Background: a propeller guard stands upright on the deck of a toy car and would lean back when a child handles it. We need a small support behind it, on the centre plane. Take the corner between the guard's rear face and the deck's top as zero.

Requirements:
- Bear on the guard from the deck upward. The guard's opening begins 9 mm up, and air blows rearward through it, so don't rise above that edge.
- Stand in the deck's slot, 2.42 mm wide and 8.92 mm long, with its middle 6.25 mm behind zero. The deck is 2.5 mm thick. All plywood is sorted to within 0.05 mm of that; other grades get slots of their own width.
- A motor plate's front face stands 13 mm behind zero.
- An axle passes under the deck, 3.5 mm behind zero, with its top 4.75 mm below the deck's top.
- A plywood tie for the motor plates lies flat against the deck's underside, from 10.25 mm behind zero rearward.
- Go in from above by hand and hold without tools.
- Only handling loads; indoor use.
- 20,000 pieces a year.

A triangle standing along the car is stiff in the direction in which the guard leans. A 2.5 mm plywood piece, cut by laser, fits the deck's slot with 0.08 mm of grip and needs no tooling. Across the thickness, the sorted sheet keeps that grip between 0.03 and 0.13 mm; unsorted sheet could sit loose or refuse to go in by hand.

The upright edge is 9 mm high, so it backs all the wood under the guard's opening and leaves the air free. The foot is 12.5 mm long, which uses the room up to the motor plate but for 0.5 mm. A longer foot gives the support a longer lever against tipping.

The top is flat for 3.5 mm and then slopes to a toe 1 mm high, so the piece doesn't end in a feather edge that would splinter. The tab is 9 mm long and centred under the foot. It reaches 2.5 mm down, flush with the deck's underside and well above the axle. It mustn't reach deeper, because its last 0.5 mm lies over the tie and would push it off the deck. Its corners have a 0.4 mm lead-in.

The part in CadQuery (millimetres):

```python
"""Gusset behind the guard. x rearward from the guard's rear face, y up from the top of the deck."""

import cadquery as cq

PLY = 2.5  # three-ply basswood, as sold for models
LEAD_IN = 0.4  # on the tab's corners
SHORT_TAB = 9  # the tab's length along the car
GUSSET_L = 12.5
GUSSET_H = 9
GUSSET_TOP_L = 3.5
GUSSET_TOE = 1


def tab(width, length):
    """A tab that hangs from the x axis and points to -y, with a lead-in on both corners."""
    return (
        cq.Workplane("XY")
        .box(width, length, PLY)
        .edges("|Z and <Y")
        .chamfer(LEAD_IN)
        .translate((0, -length / 2, 0))
    )


gusset = (
    cq.Workplane("XY")
    .polyline([(0, 0), (GUSSET_L, 0), (GUSSET_L, GUSSET_TOE), (GUSSET_TOP_L, GUSSET_H), (0, GUSSET_H)])
    .close()
    .extrude(PLY / 2, both=True)
    .union(tab(SHORT_TAB, PLY).translate((GUSSET_L / 2, 0, 0)))
)

result = gusset
```
